The electronics of a pool cleaner sit in a plastic pod that works 3 m under water, at 30 kPa. Design the seal between its body and its flat lid. The body has a groove 3.3 mm wide and 2.0 mm deep, whose centreline is a rectangle of 141 × 83 mm with corners of 17.5 mm radius. Eight screws outside the groove pull the lid down until plastic meets plastic; they are up to 83 mm apart, so the seal must not push hard. The lid comes off for a new battery, perhaps once in the product's life, and the seal should survive that. 30,000 a year.

The screws stand far apart, so the rubber must be soft: a stiff seal would bow the lid between them. Silicone of Shore A 40 suits, and it keeps its spring over years of squeeze.

A round cord of 2.5 mm in a 2.0 mm groove is squeezed by 0.5 mm, or 20%. That closes the moulded faces' small waves without much force. Rubber does not shrink under pressure, it only moves, so the groove needs spare room: the cord's section is 4.9 mm² in 6.6 mm², or 74%.

The ring is pressed in one piece to the groove's own outline. Cut cord would need a glued joint, the likeliest place for a leak, and would have to be coaxed round the corners. The mould parts at the cord's mid-height, so its flash lies at the sides and not on the two lines that seal.

The model, in FreeCAD:

```python
"""Pod gasket."""

import math

import FreeCAD as App
import Part
from FreeCAD import Vector

POD_WALL = 3
CASE_L = 138
CASE_W = 80
CASE_R = 16
POD_FLANGE = 6
GASKET_CORD = 2.5


def gasket_line(grow=0):
    out = (POD_FLANGE - POD_WALL) / 2 + grow
    return CASE_L + 2 * out, CASE_W + 2 * out, CASE_R + out


length, width, r = gasket_line()
x, y = length / 2, width / 2
k = r * (1 - math.sqrt(0.5))  # inset of the middle of a corner arc

path = Part.Wire([
    Part.LineSegment(Vector(-x + r, -y, 0), Vector(x - r, -y, 0)).toShape(),
    Part.Arc(Vector(x - r, -y, 0), Vector(x - k, -y + k, 0), Vector(x, -y + r, 0)).toShape(),
    Part.LineSegment(Vector(x, -y + r, 0), Vector(x, y - r, 0)).toShape(),
    Part.Arc(Vector(x, y - r, 0), Vector(x - k, y - k, 0), Vector(x - r, y, 0)).toShape(),
    Part.LineSegment(Vector(x - r, y, 0), Vector(-x + r, y, 0)).toShape(),
    Part.Arc(Vector(-x + r, y, 0), Vector(-x + k, y - k, 0), Vector(-x, y - r, 0)).toShape(),
    Part.LineSegment(Vector(-x, y - r, 0), Vector(-x, -y + r, 0)).toShape(),
    Part.Arc(Vector(-x, -y + r, 0), Vector(-x + k, -y + k, 0), Vector(-x + r, -y, 0)).toShape(),
])
cord = Part.Wire([
    Part.Circle(Vector(-x + r, -y, 0), Vector(1, 0, 0), GASKET_CORD / 2).toShape()
])
gasket = path.makePipeShell([cord], True, False)

result = gasket
Part.show(result)
```
